Closes the lower end of a steam cylinder and lets the piston rod out through a seal.

Distances are downward from the platform's underside:
- Bore 12 mm, in a neck ending at 1.2 mm that the part seats on. A 1.5 mm silicone gasket, 24 mm across, surrounds the neck.
- Platform: four M2 tapped holes on a 10 mm radius.
- Inside, the piston stops 5 mm above the datum; the steam hole's edge is 4 mm above it.
- Rod: 2.96 mm diameter, sealed by a 3 x 1.5 mm O-ring.
- Gland nut: M7 x 0.5, with a tapered nose; it guides the rod and takes 8 N sideways. It stands 4 mm below this part.
- The rod's fittings rise to 16.5 mm.

Steam is at 1.5 bar and 127 °C; the thrust is 16 N. The owner renews the O-ring. Yearly need: 50.

Seal, guide and bore must share one axis, so this is a turned part in brass C360. The stuffing box is cut first, and the spigot follows in a collet that runs true to it.

The spigot is 11.95 mm across and reaches 4 mm above the datum. That centres the cover, stops level with the steam hole's edge, and leaves the piston 1 mm.

The 24 mm flange is 2 mm thick and seats on the neck, so the gasket is always squeezed from 1.5 to 1.2 mm. Its four screw holes are 2.4 mm.

An 11 mm boss ends at 11.2 mm. With the nut's 4 mm that makes 15.2 mm, 1.3 mm clear of the rod's fittings. The O-ring, 6 mm outside, passes the thread's 6.5 mm core and slides down a cone into a 5.65 mm recess, where it is squeezed 10%. The same cone centres the nut's nose.

CAD program (CadQuery, mm):

```python
"""Bottom cover."""

import cadquery as cq

SLIP = 0.05  # play of the spigot in the bore
EDGE = 0.3  # broken edges
PITCH = {2: 0.4, 2.5: 0.45, 3: 0.5, 4: 0.7, 5: 0.5, 7: 0.5}
CLEAR = {2: 2.4, 3: 3.4, 4: 4.5}  # ISO 273 medium
BORE = 12
FLANGE_D = 24
COVER_T = 2
COVER_SCREW_R = 10
GASKET_GAP = 1.2
SPIGOT_L = 4
BOSS_D = 11
COVER_BOSS_L = 8
GLAND_THREAD = 7
BOX_D, BOX_L, PACKING_L = 5.65, 8, 1.9  # O-ring 3 x 1.5, squeezed 10%
BOX_TAP_L, BOX_CONE_L, BOX_HOLE = 4.6, 0.75, 3.2
BOX_CORE_D, BOX_CORE_L = GLAND_THREAD - PITCH[GLAND_THREAD], BOX_L - PACKING_L - BOX_CONE_L


def make_cover():
    """It seats on the cylinder's neck; z = 0 is the platform's underside, and z points down in the engine."""
    return (
        cq.Workplane("XY", origin=(0, 0, -SPIGOT_L))
        .circle((BORE - SLIP) / 2)
        .extrude(SPIGOT_L + GASKET_GAP)
        .faces(">Z").workplane()
        .circle(FLANGE_D / 2)
        .extrude(COVER_T)
        .faces(">Z or <Z").edges().chamfer(EDGE)
        .faces(">Z").workplane()
        .polarArray(COVER_SCREW_R, 45, 360, 4)
        .hole(CLEAR[2])
    )


def stuffing_box(mouth):
    """From z = mouth inward: the gland thread, a cone that leads the packing in, its recess, and a clearance hole for the rod."""
    return (
        cq.Workplane("XZ")
        .polyline([
            (0, mouth),
            (GLAND_THREAD / 2, mouth),
            (GLAND_THREAD / 2, mouth - BOX_TAP_L),
            (BOX_CORE_D / 2, mouth - BOX_TAP_L),
            (BOX_CORE_D / 2, mouth - BOX_CORE_L),
            (BOX_D / 2, mouth - BOX_CORE_L - BOX_CONE_L),
            (BOX_D / 2, mouth - BOX_L),
            (BOX_HOLE / 2, mouth - BOX_L),
            (BOX_HOLE / 2, -SPIGOT_L),
            (0, -SPIGOT_L),
        ])
        .close()
        .revolve(360, (0, 0), (0, 1))
    )


mouth = GASKET_GAP + COVER_T + COVER_BOSS_L
result = (
    make_cover()
    .faces(">Z").workplane()
    .circle(BOSS_D / 2)
    .extrude(COVER_BOSS_L)
    .faces(">Z").edges().chamfer(EDGE)
    .cut(stuffing_box(mouth))
)
```
